Each speed controller on the drone is a finned aluminium case, open on the side that faces the arm. Please design the lid for that side. The open face is 110 x 48 mm with 2 mm corners. Four M3 screws pass through the case, 50 mm either side of its middle lengthwise and 19 mm across, and stick out 7 mm beyond the open face.

They hold case and lid to two aluminium collars on the arm, each 13 mm wide, and need at least 4.5 mm of thread in them. Solder posts at 44 V end 3 mm inside the open face, in potting resin. It lives outdoors in the propeller's wash. 400 a year.

The lid lies between live solder posts and the arm's metal collars, so it should insulate. Phenolic laminate does that, and it is stiff enough to be clamped under screw heads.

The screws leave 7 mm for lid and thread. A 2 mm sheet gives 5 mm of thread in the collars. The lid carries little: each screw clamps it directly between the case's rim and a collar, and the resin backs it in between.

Its outline follows the case, 110 x 48 mm with 2 mm corners, so no edge stands out to catch leads. Four 3.4 mm holes let the M3 screws pass. Outline and holes are routed from sheet in one setting, with no tooling.

The model, in FreeCAD:

```python
"""Controller plate."""

import FreeCAD as App
import Part
from FreeCAD import Vector

CLEAR = {3: 3.4, 4: 4.5, 5: 5.5, 6: 6.6}
THIN_PLATE = 2
ESC_L = 110
ESC_W = 48
ESC_R = 2
ESC_BOLT_X = 50
ESC_BOLT_Y = 19


def corners(x, y):
    return [(a * x, b * y) for a, b in ((1, 1), (-1, 1), (-1, -1), (1, -1))]


ESC_HOLES = corners(ESC_BOLT_X, ESC_BOLT_Y)


def pierced(plate, holes, thickness):
    """A flat plate with its round holes, {diameter: centres}."""
    drills = [
        Part.makeCylinder(diameter / 2, thickness + 2, Vector(x, y, -1))
        for diameter, centres in holes.items()
        for x, y in centres
    ]
    return plate.cut(drills)


def make_controller_plate():
    outline = Part.makeBox(ESC_L, ESC_W, THIN_PLATE, Vector(-ESC_L / 2, -ESC_W / 2, 0))
    upright = [
        e for e in outline.Edges
        if abs(e.Vertexes[0].Z - e.Vertexes[1].Z) > THIN_PLATE / 2
    ]
    plate = outline.makeFillet(ESC_R, upright)
    return pierced(plate, {CLEAR[3]: ESC_HOLES}, THIN_PLATE)


result = make_controller_plate()
Part.show(result)
```
